Users change a plate reader's halogen lamp, 75 W, through an opening in the hood. This part covers it. Datum: the hood's top, and the middle of the hinge axis.

- Hinge: a 5 mm pin, 8 mm above the hood. Fixed barrels, 12 mm across, fill the middle 117.4 mm of its length.
- The opening's centre is 65 mm ahead of the axis. A collar round it is 7 mm high and 148.4 x 102.4 mm outside. Its front run is 132 mm long, with gaps at the corners.
- A safety switch 109 mm ahead of the axis and 30 mm to the right pushes up with 0.3 N. The shut hatch must hold its plunger 11.5 mm above the hood by weight alone.
- It opens without tools, with under 5 N, and stays open.
- Lamp light must not shine out, and the material must not feed a fire.
- Wiped with detergent and 70% ethanol.
- Forming tools are allowed under 200 mm. 400 a year.

At 174 x 135 mm the hatch is small enough for a mould. It is a shell of flame-retardant PC-ABS V0, because a hot lamp sits below, with 2.5 mm walls and 1° of draft for a straight pull. The pin's bore is drilled afterwards, which saves side cores.

The shell is 14 mm high, so its ceiling holds the plunger at 14 - 2.5 = 11.5 mm. The hatch weighs about 0.08 kg, centred some 62 mm from the axis. That gives 0.08 x 9.81 x 62 = 49 N mm against the switch's 0.3 x 109 = 33 N mm, so it stays shut. Lifting it at the front takes about 0.4 N.

A finger recess in the bowed front is 120 mm wide and 6 mm high. The collar behind it is longer and higher, and screens the lamp.

Two ears grip the pin beside the barrels. Their lower rear corners are cut away, or they would strike the hood on opening. At 100°, past balance, the ears rest on the hood.

The model, in CadQuery:

```python
"""Hatch."""

import cadquery as cq

PRESS = 0.02
HATCH_W = 174
HATCH_H = 14
HATCH_WALL = 2.5
HATCH_FRONT, HATCH_BOW, HATCH_BACK = 269, 8, 395.5
HINGE_Y = 388
HINGE_Z = 8
BARREL = 12
BLOCK_L = 32
SLEEVE_L = 53
HINGE_PIN = 5


def hatch_body(inset):
    """The hatch's solid, smaller all round by the inset, about the hinge's foot."""
    half, notch = HATCH_W / 2 - inset, SLEEVE_L / 2 + BLOCK_L + 0.6 + inset
    front, back, cut = HATCH_FRONT - HINGE_Y + inset, HATCH_BACK - HINGE_Y - inset, -BARREL / 2 - 1.5 - inset
    outline = (
        cq.Sketch()
        .segment((half, front), (half, back))
        .segment((notch, back))
        .segment((notch, cut))
        .segment((-notch, cut))
        .segment((-notch, back))
        .segment((-half, back))
        .segment((-half, front))
        .arc((-half, front), (0, front - HATCH_BOW), (half, front))
        .assemble()
        .vertices("<X or >X")
        .fillet(4.5 - inset)
    )
    return (
        cq.Workplane("XY")
        .placeSketch(outline)
        .extrude(HATCH_H - inset, taper=1)
        .faces(">Z")
        .edges()
        .fillet(0.8 if inset else 1.5)
    )


def hatch_heel():
    """What is left off under the ears, so that they clear the hood as they turn."""
    return cq.Workplane("YZ").polyline([(0, 0), (15, 0), (15, 12)]).close().extrude(HATCH_W, both=True)


def make_hatch_blank():
    # stiffening pad at the hinge's middle
    pad = (
        cq.Workplane("XY", origin=(0, -17, HATCH_H - HATCH_WALL))
        .placeSketch(cq.Sketch().rect(44, 16).vertices().fillet(1))
        .extrude(-1, taper=10)
    )
    # finger recess
    recess = (
        cq.Workplane("XZ", origin=(0, -140, 0))
        .polyline([(-60, 0), (60, 0), (59.5, 6), (-59.5, 6)])
        .close()
        .extrude(-30)
    )
    return hatch_body(0).cut(hatch_body(HATCH_WALL)).union(pad).cut(hatch_heel()).cut(recess)


pin_hole = (
    cq.Workplane("YZ", origin=(0, 0, HINGE_Z))
    .circle((HINGE_PIN - PRESS) / 2)
    .extrude(HATCH_W, both=True)
)

result = make_hatch_blank().cut(pin_hole)
```
